Needed: 300,000 a year of the screw that joins the two blades of a hand-held claw clipper. Distances run from the outer face of the washer under its head.

- 0 to 1.5 mm: serrated washer, 10 mm outside, 5.1 mm bore.
- 1.5 to 3.3 mm: front blade, 5.0 mm round hole, which must turn freely on the screw.
- 3.3 to 5.1 mm: rear blade, 5.0 mm hole with two flats 4.2 mm apart. The screw must not turn in it.
- 5.1 to 10.8 mm: nut, M4 x 0.5, run up to the rear blade; the screw must never stop it short.

The blades pull across the screw with 550 N at 3.3 mm. Bench workers hold it with whatever common driver is at hand. It is on show, gets wet, and may stand at most 3 mm above the washer and 14 mm below its outer face.

Three lengths do three jobs. A plain 4.9 mm shank carries the front blade with 0.1 mm of play, so the blade never rubs on a thread. A neck with flats 4.1 mm apart then enters the rear blade by 1 mm and holds the screw to within about 2 degrees. Last comes the M4 thread.

The flats start 0.3 mm early, inside the front blade, and the neck ends at 4.3 mm, 0.8 mm short of the nut. Neither can stop the nut before it reaches the blade.

Where the blades meet, the flatted section has 17.4 mm², so 550 N gives 32 MPa of shear, which is low for stainless 304.

That steel suits cold heading and thread rolling, and polished and passivated it needs no plating that would alter the thread. The shape has no undercuts. The domed head is 7 mm across and 2.5 mm high, with a cross recess and a 1.2 mm slot, so either driver fits. At 12.5 mm long, the screw passes right through the nut.

The model, in FreeCAD:

```python
"""Pivot screw."""

import math

import FreeCAD as App
import Part
from FreeCAD import Vector

BLADE_T = 1.8  # ground from 2 mm strip
PIVOT_HOLE, HOLE_FLATS = 5, 4.2  # in the rear blade the hole has two flats, for the screw's neck
PIVOT_HEAD_D, PIVOT_HEAD_H, PIVOT_RIM_H, PIVOT_DOME_R, PIVOT_L = 7, 2.5, 1.1, 4, 12.5
CROSS_SPAN, CROSS_DEPTH = 4.4, 2  # size 2 cross recess with straight walls
DRIVE_SLOT_W, DRIVE_SLOT_DEPTH = 1.2, 1.2  # across the recess, for a flat driver
PIVOT_D, NECK_FLATS = PIVOT_HOLE - 0.1, HOLE_FLATS - 0.1
NECK_L, NECK_CLEAR = 1, 0.3  # the neck's length in the rear blade, and how far its flats run on into the front one
THREAD_D = 4
WASHER_H = 1.5
PIVOT_PLAIN = WASHER_H + BLADE_T + NECK_L  # length of the screw's shank and neck
NECK_AT = WASHER_H + BLADE_T - NECK_CLEAR  # from the head


def cross(span, depth):
    """A cross recess, down from the top of the head."""
    z = PIVOT_HEAD_H - depth
    r = span / 3
    along_x = Part.makeBox(span, span / 4, depth, Vector(-span / 2, -span / 8, z))
    along_y = Part.makeBox(span / 4, span, depth, Vector(-span / 8, -span / 2, z))
    middle = Part.Face(
        Part.makePolygon(
            [Vector(r, 0, z), Vector(0, r, z), Vector(-r, 0, z), Vector(0, -r, z), Vector(r, 0, z)]
        )
    ).extrude(Vector(0, 0, depth))
    return along_x.multiFuse([along_y, middle]).removeSplitter()


rim = Vector(PIVOT_HEAD_D / 2, 0, PIVOT_RIM_H)
top = Vector(CROSS_SPAN / 4, 0, PIVOT_HEAD_H)
chord = top - rim
sagitta = PIVOT_DOME_R - math.sqrt(PIVOT_DOME_R**2 - (chord.Length / 2) ** 2)
dome_mid = (rim + top) * 0.5 + Vector(chord.z, 0, -chord.x).normalize() * sagitta

dome = Part.Arc(rim, dome_mid, top).toShape()
outline = Part.makePolygon(
    [
        top,
        Vector(0, 0, PIVOT_HEAD_H),
        Vector(0, 0, -PIVOT_L),
        Vector(THREAD_D / 2, 0, -PIVOT_L),
        Vector(THREAD_D / 2, 0, -PIVOT_PLAIN),
        Vector(PIVOT_D / 2, 0, -PIVOT_PLAIN),
        Vector(PIVOT_D / 2, 0, 0),
        Vector(PIVOT_HEAD_D / 2, 0, 0),
        rim,
    ]
)
profile = Part.Face(Part.Wire([dome] + outline.Edges))
screw = profile.revolve(Vector(0, 0, 0), Vector(0, 0, 1), 360)

# the neck's flats
flats_z = -NECK_AT - PIVOT_L
flats = Part.makeCylinder(PIVOT_D, PIVOT_L, Vector(0, 0, flats_z)).cut(
    Part.makeBox(NECK_FLATS, PIVOT_HOLE, PIVOT_L, Vector(-NECK_FLATS / 2, -PIVOT_HOLE / 2, flats_z))
)
drive_slot = Part.makeBox(
    2 * PIVOT_HEAD_D,
    DRIVE_SLOT_W,
    PIVOT_HEAD_H,
    Vector(-PIVOT_HEAD_D, -DRIVE_SLOT_W / 2, PIVOT_HEAD_H - DRIVE_SLOT_DEPTH),
)

result = screw.cut(flats).cut(drive_slot).cut(cross(CROSS_SPAN, CROSS_DEPTH)).removeSplitter()
Part.show(result)
```
